A round camera housing, 95 mm in diameter and about 3 kg, lies across a vehicle's bow and tilts 60 degrees each way. The band holds it from the front. Datum: the tilt axis, in the band's middle plane.

- Two half-ring liners, 49.45 mm in outer radius, slide in from either side. Their flanges cover both edges of the band out to a radius of 57.5 mm. Each flange has 2.9 mm holes on a 53.5 mm radius, 14 and 70 degrees above and below straight ahead.
- Two saddle plates stand behind, their inner faces 35 mm apart. Each has 3.4 mm holes 25 mm behind the axis, 53.5 above and below it.
- It carries the housing's 30 N in any direction, and knocks at the bow.
- Sea water; 12 a year.

A strap in one piece follows the housing with no joint at the front, where knocks land. I mill it from 40 mm plate of 6061-T651 aluminium, faced to 35 mm, with an inside radius of 49.5 mm, and anodise it afterwards. Bending it from 35 x 8 mm bar would waste less, but the bar springs back and bulges at its inner edges. That leaves the radius out by some tenths of a millimetre, and the liners have only 0.05 mm of room.

The half circle runs on into two straight legs, 32 mm long, which reach between the saddle plates. The 35 mm width fills the space between them.

All screws enter the band's edges, so nothing stands out towards the turning housing. This sets the 8 mm thickness: an M3 thread in the middle of the edge keeps 2.5 mm of metal on either side. Each edge has four M2.5 threads for a liner and two M3 threads for a saddle plate. They are drilled on the same mill, one edge after the other.

CAD program (CadQuery, mm):

```python
"""Band. The tilt axis is z, with z = 0 in the band's middle plane; y points up, and the bow lies toward -x."""

import math
import cadquery as cq

BAND_WIDTH, BAND_IN, BAND_OUT, BAND_LEG, BAND_SCREW = 35, 49.5, 57.5, 32, (25, 53.5)
LINER_SCREW_ANGLES = (-70, -14, 14, 70)
SIDES = (1, -1)
PITCH = {2.5: 0.45, 3: 0.5}
TAP_DRILL = {2.5: 2.05, 3: 2.5}


def polar(r, angle):
    return r * math.cos(math.radians(angle)), r * math.sin(math.radians(angle))


def cutter(m, length):
    """A tapped hole going down from the origin, its thread plain at the major diameter."""
    d = TAP_DRILL[m]
    depth = length + math.ceil(4 * PITCH[m]) / 2
    return (
        cq.Workplane("XZ")
        .polyline([(0, 0), (m / 2, 0), (m / 2, -length), (d / 2, -length), (d / 2, -depth), (0, -depth - 0.3 * d)])
        .close()
        .revolve(360, (0, 0), (0, 1))
        .val()
    )


def tapped(points, m, length):
    """The cutters of a row of tapped holes in the band's upper face."""
    tool = cutter(m, length)
    return (
        cq.Workplane("XY", origin=(0, 0, BAND_WIDTH / 2))
        .pushPoints(points)
        .eachpoint(lambda loc: tool.moved(loc), useLocalCoordinates=True)
    )


LINER_SPOTS = [polar((BAND_IN + BAND_OUT) / 2, 180 + angle) for angle in LINER_SCREW_ANGLES]
BAND_SPOTS = [(BAND_SCREW[0], s * BAND_SCREW[1]) for s in SIDES]

band = (
    cq.Workplane("XY")
    .moveTo(BAND_LEG, BAND_OUT)
    .lineTo(0, BAND_OUT)
    .threePointArc((-BAND_OUT, 0), (0, -BAND_OUT))
    .lineTo(BAND_LEG, -BAND_OUT)
    .lineTo(BAND_LEG, -BAND_IN)
    .lineTo(0, -BAND_IN)
    .threePointArc((-BAND_IN, 0), (0, BAND_IN))
    .lineTo(BAND_LEG, BAND_IN)
    .close()
    .extrude(BAND_WIDTH / 2, both=True)
)

for holes in (tapped(LINER_SPOTS, 2.5, 6), tapped(BAND_SPOTS, 3, 7.5)):
    band = band.cut(holes).cut(holes.mirror("XY"))

result = band
```
